Please design the closure for a dispenser's outlet. It stops drips and fumes between uses and hangs on a strap so that it can't be mislaid.

Heights are from the end of the outlet's threaded nipple, which points down. The nipple has an outside thread of 7.5 x 1.5 mm and ends upward in an 11 mm collar at +8. A soft FEP tube, 3.2 mm outside, comes out of the nipple and ends at −11.5. The strap's eye has a 10.8 mm hole, is 0.8 mm thick and lies between +3.6 and +4.4; the cap must turn in it.

If someone works the pump with the closure on, up to 4 bar stands in the tube. The closure is wetted by ethanol and 20% hydrochloric acid, goes through steam at 121 °C on the dispenser, and is turned by hand. 20,000 a year.

The liquid ends at the tube, so the cap seals there and not at the thread. Its narrow foot has a bore of 3.05 mm, 0.15 mm tight on the last 1.5 mm of the soft tube, with a wider cone above to lead the tube in. At 4 bar the tube's end pushes with only 0.4 × 8 = 3.2 N, which the thread carries easily.

PP stands the liquids and the steam, and is moulded over an unscrewing core. A round, smooth cap would turn with that core, and wet fingers would slip on it. So the body has four ribs a quarter turn apart, 1 mm wide and 0.5 mm high, from −9 to +1; there they stay within 11.4 mm, so the strap's eye still passes.

A step inside seats on the nipple's end, so tightening always stops at the same depth, with 0.5 mm left below the tube. The thread is 7 mm long, nearly five turns, and the rim stays 1 mm under the collar.

For the strap there is a groove 10.6 mm across and 1.2 mm wide, in which the eye turns freely. The body below it is 11.4 mm, so the eye snaps over it; the 12.8 mm flange above stops the eye.

CAD program (build123d, mm):

```python
"""Screw cap. It seats on the nipple's end; its narrow foot seals round the discharge tube.

Heights here count from 11 mm below the nipple's end.
"""

from build123d import *

LIGHT = 0.15
TUBE_D = 3.2
TUBE_LOW = -0.5
NIPPLE_D = 7.5
NIPPLE_LOW = 11
CAP_TOP = 18
CAP_LOW = -2
CAP_GROOVE = 14.4
CAP_GROOVE_D = 10.6
CAP_GROOVE_W = 1.2


def upright(reach=0):
    """Sketch plane (radius, height) about an upright axis."""
    return Plane.XZ.offset(reach)


def sketch(plane, *corners):
    """A face through corners (u, v), or (u, v, radius) where they are rounded."""
    with BuildSketch(plane) as face:
        Polygon(*[c[:2] for c in corners], align=None)
        for u, v, radius in (c for c in corners if len(c) == 3):
            fillet(face.vertices().sort_by_distance((u, v, 0))[0], radius)
    return face.sketch


def spin(*corners, on=upright(), mode=Mode.ADD):
    """Revolves a half section."""
    return revolve(sketch(on, *corners), Axis(on.origin, on.y_dir), mode=mode)


groove, flange, r, seal = CAP_GROOVE_D / 2, CAP_GROOVE + CAP_GROOVE_W, NIPPLE_D / 2, (TUBE_D - LIGHT) / 2
# Four ribs keep the cap from turning with the mould's unscrewing core, and give wet fingers a hold
rib = sketch(upright(), (3, 2), (3.98, 2), (4.4, 8, 6), (5.64, 12), (4.2, 12))
with BuildPart() as p:
    spin((0, CAP_LOW), (3.2, CAP_LOW, 0.6), (3.9, 8, 6), (5.7, CAP_GROOVE - 0.6), (5.7, CAP_GROOVE), (groove, CAP_GROOVE), (groove, flange),
         (6.4, flange), (6.4, CAP_TOP, 0.8), (r + 0.8, CAP_TOP), (r + 0.6, CAP_TOP - 0.4), (r, CAP_TOP - 0.5), (r, NIPPLE_LOW), (2.1, NIPPLE_LOW),
         (1.8, TUBE_LOW + 2.5), (seal, TUBE_LOW + 1.5), (seal, TUBE_LOW - 0.5), (0, TUBE_LOW - 0.5))
    for angle in (0, 90, 180, 270):
        extrude(rib.rotate(Axis.Z, angle), 0.5, both=True)

result = p.part
```
